In the centre of a transport robot two cameras work back to back: one reads codes on the floor, the other codes under the load. They need a common stand, 1,500 a year.

Datum is the floor under the centre; y runs forward. The chassis offers four pads at height 48 with M5 threads at x ±35, y ±86, round a viewing hole 110 across. The lower camera hangs from a face between 162 and 166 high, the upper one stands in a plastic cup on a face at 168. Each camera has two ears for M4 screws, 100 apart and centred. The two pairs stand at right angles. The cup has a moulding mark, up to 5 wide, under its middle.

Moving rods pass at x ±104 and a shaft at y −118. The lower camera is 50 wide with a lamp ring of 84, and needs a free view. Each weighs 0.3 kg. The robot jolts over floor joints.

A plate on two legs puts both cameras on one piece, so their axes agree without adjustment. The strip is 4 mm mild steel, 124 wide, laser-cut and bent four times. It stands 120 mm above the pads and puts its two faces at 164 and 168.

The legs are 132 apart inside, so the lower camera and its lamp ring hang freely between them. The feet turn outward to y ±98, where a screwdriver reaches them from above, and stay 20 mm short of the shaft.

The 4 mm thickness keeps the tall legs stiff over floor joints, and gives the M4 threads enough metal without nuts. Four of these lie on a 100 circle, two for each camera, tapped in one jig so that the pairs stand square. An 8 mm hole in the middle clears the cup's moulding mark. The bridge is powder-coated.

The model, in build123d:

```python
"""Camera bridge. The origin is the middle of the top plate's underside, 164 above the floor; here x runs forward, along the robot's y, and z up."""

from build123d import *

LOW_PAD_Z = 48
BRIDGE_Z, BRIDGE_HALF, BRIDGE_W, BRIDGE_T, BRIDGE_HOLES, CAMERA_EAR = 168, 66, 124, 4, (70, 172), 50
BRIDGE_RISE = BRIDGE_Z - BRIDGE_T - LOW_PAD_Z
BRIDGE_FOLD = ([(-BRIDGE_HALF - 32, -BRIDGE_RISE), (-BRIDGE_HALF, -BRIDGE_RISE), (-BRIDGE_HALF, 0), (BRIDGE_HALF, 0), (BRIDGE_HALF, -BRIDGE_RISE), (BRIDGE_HALF + 32, -BRIDGE_RISE)], BRIDGE_T, BRIDGE_W)


def folded(corners, t, width):
    """A strip with square bends of one thickness' radius."""
    under = [Vector(*c) for c in corners]
    ways = [(b - a).normalized() for a, b in zip(under, under[1:])]
    lifts = [Vector(-w.Y, w.X) * t for w in ways]
    over = [p + a + b for p, a, b in zip(under, [Vector(), *lifts], [*lifts, Vector()])]
    with BuildPart() as strip:
        with BuildSketch(Plane.XZ) as section:
            Polygon(*under, *over[::-1], align=None)
            for k in range(1, len(ways)):
                inner, outer = (over[k], under[k]) if ways[k - 1].cross(ways[k]).Z > 0 else (under[k], over[k])
                fillet(section.vertices().sort_by_distance(inner)[0], t)
                fillet(section.vertices().sort_by_distance(outer)[0], 2 * t)
        extrude(amount=width / 2, both=True)
        fillet(strip.edges().filter_by(lambda e: abs(e.length - t) < 0.001), 3)
    return strip.part


with BuildPart() as bridge:
    add(folded(*BRIDGE_FOLD))
    with GridLocations(*BRIDGE_HOLES[::-1], 2, 2):
        Hole(3)
    with PolarLocations(CAMERA_EAR, 4):
        Hole(2)
    Hole(4)  # room for the moulding mark under the cup

result = bridge.part
```
